- Axle of a centrifuge lid's hinge; mm from the hinge's middle.
- Two fixed arms at x ±75 to 77 and two lid ears at x ±79.1 to 81.1, all with 6 mm reamed eyes.
- A torsion spring, 9.1 inside its coils, surrounds it near the middle and leans on it with up to 53 N.
- Pushing the open lid against its stop loads each arm and ear with 217 N in opposite directions.
- It goes in from one side, through spring and eyes, once they are in place, and must come out for repair.
- Free room out to x ±95.
- Swings 90 degrees many times a day, in room air with some damp.
- 4,000 a year.

A plain round bar, 5.9 across, turns freely in the 6 mm eyes and passes from either side. I turn it from free-cutting steel 11SMnPb30 and nickel-plate it against damp.

The spring bends it most: taken at mid-span between the arms, 53 x 152 / 4 = 2,010 N mm, or 100 MPa on this diameter. The stop load can add 217 x 4.1 = 890 N mm all the way between the arms, another 44 MPa. The sum is moderate for this steel.

Riveted ends would prevent removal, so each end has a groove for a DIN 6799 clip, 4 across and 0.75 wide. The grooves begin at x ±81.6, which leaves the ears 0.5 of play. The pin is 170 long, so 2.65 of bar remains outside each groove to back the clip. Chamfers of 0.5 lead it through the eyes.

The part in CadQuery (millimetres):

```python
"""Hinge pin, drawn along z, which is the hinge's x. The origin is the hinge's middle."""

import cadquery as cq

ROD_D = 5.9
ROD_L = 170
CLIP_X = 81.6
GROOVE_D = 4
GROOVE_W = 0.75
EDGE = 0.5


pin = cq.Workplane("XY").cylinder(ROD_L, ROD_D / 2).edges("%CIRCLE").chamfer(EDGE)

for side in (1, -1):  # grooves for DIN 6799 clips
    groove = (
        cq.Workplane("XY", origin=(0, 0, side * CLIP_X))
        .circle(8 / 2)
        .circle(GROOVE_D / 2)
        .extrude(side * GROOVE_W)
    )
    pin = pin.cut(groove)

result = pin
```
